A camera head sits above and beside the last flange of a robot arm. This bracket joins the two and has to hold the cameras' aim.

Datum: middle of the head's underside; x right, y ahead, z up, in mm.
- Head: flat underside at z = 0; M4 screws from below at (±57, −32) and (±57, 40).
- Arm flange: ISO 9409-1-50-4-M6, 63 across, facing ahead at y = −60, centred at x = 41, z = −58. Screws at 45°; a 6 mm dowel 25 below the centre.
- Through the head's floor and the bracket: an M25 conduit gland at (2, −22) and an M12 microphone at (−46, 4).
- The conduit, 21 across, crosses the flange's plane near x = −30, z = −70. Keep 25 round that point free.
- Load: 3 kg, centred 54 above the datum, in any attitude.
- 60 a year.

One right-angle bend does the job: a level plate under the head and an upright one on the flange. I laser cut 5 mm 5052, bend it to a 7 mm inside radius, ream the dowel's hole afterwards, so the bend cannot shift it, and powder coat the piece with that hole plugged: a coat of 0.06 to 0.08 mm a side would narrow it from 6.1 to about 5.96 mm, and the dowel would not go in.

Strength is no issue. At worst the load acts 133 mm from the flange's centre, 3.9 N m, which gives about 11 MPa across the upper flange screws. Stiffness sets the thickness. With the head level the bracket tilts by about 0.05°; 3 mm sheet would tilt 4.6 times as much and spoil a zoomed picture.

The plate is 137 mm wide under the head. The upright part narrows to 58 mm at the flange, and its left corner is cut away at a slant, which keeps the conduit's path free by 28 mm. Gland and microphone clamp through 25.4 and 12.3 mm holes.

The model, in FreeCAD:

```python
"""Head bracket."""

import math
import FreeCAD as App
import Part
from FreeCAD import Vector

GLAND_HOLE = 25.4
TOOL_PCD = 50
HEAD_AT = (-41, 60, 58)  # from the middle of the tool flange
BRACKET_T = 5
BEND_R = 7
HEAD_BOLTS = [(x, y) for x in (-57, 57) for y in (-32, 40)]
HEAD_GLAND, MICROPHONE_AT = (2, -22), (-46, 4)
CLEAR = {2: 2.4, 2.5: 2.9, 3: 3.4, 4: 4.5, 5: 5.5, 6: 6.6, 8: 9}
UP = Vector(0, 0, 1)
AHEAD = Vector(0, 1, 0)
FLANGE_X, FLANGE_Y, FLANGE_Z = (-v for v in HEAD_AT)


def prism(points, way):
    return Part.Face(Part.makePolygon([*points, points[0]])).extrude(way)


def bent(start, end):
    inner_y, low = FLANGE_Y + BRACKET_T, FLANGE_Z - 33
    section = [(52, 0), (FLANGE_Y, 0), (FLANGE_Y, low), (inner_y, low), (inner_y, -BRACKET_T), (52, -BRACKET_T)]
    sheet = prism([Vector(start, y, z) for y, z in section], Vector(end - start, 0, 0))
    for y, z, r in ((inner_y, -BRACKET_T, BEND_R), (FLANGE_Y, 0, BEND_R + BRACKET_T)):
        middle = Vector((start + end) / 2, y, z)
        sheet = sheet.makeFillet(r, [e for e in sheet.Edges if e.CenterOfMass.distanceToPoint(middle) < 0.01])
    return sheet


def make_head_bracket():
    left, right, low = FLANGE_X - 30, FLANGE_X + 28, FLANGE_Z - 32
    outline = [(-68, 20), (-68, -22), (left, FLANGE_Z), (left, low), (right, low), (right, 20)]
    blank = prism([Vector(x, -80, z) for x, z in outline], Vector(0, 160, 0))
    blank = blank.makeFillet(10, [e for e in blank.Edges if e.BoundBox.YLength > 100])
    part = bent(-80, 80).common(blank)

    holes = []
    tool_holes = [(TOOL_PCD / 2, 0, 6.1)]
    for k in range(4):
        turn = math.radians(45 + 90 * k)
        tool_holes.append((TOOL_PCD / 2 * math.cos(turn), TOOL_PCD / 2 * math.sin(turn), CLEAR[6]))
    for down, across, d in tool_holes:
        base = Vector(FLANGE_X - across, FLANGE_Y - 1, FLANGE_Z - down)
        holes.append(Part.makeCylinder(d / 2, BRACKET_T + 2, base, AHEAD))
    for d, points in ((5, HEAD_BOLTS), (GLAND_HOLE, [HEAD_GLAND]), (12.3, [MICROPHONE_AT])):
        for x, y in points:
            holes.append(Part.makeCylinder(d / 2, BRACKET_T + 2, Vector(x, y, -BRACKET_T - 1), UP))
    return part.cut(holes).removeSplitter()


result = make_head_bracket()
Part.show(result)
```
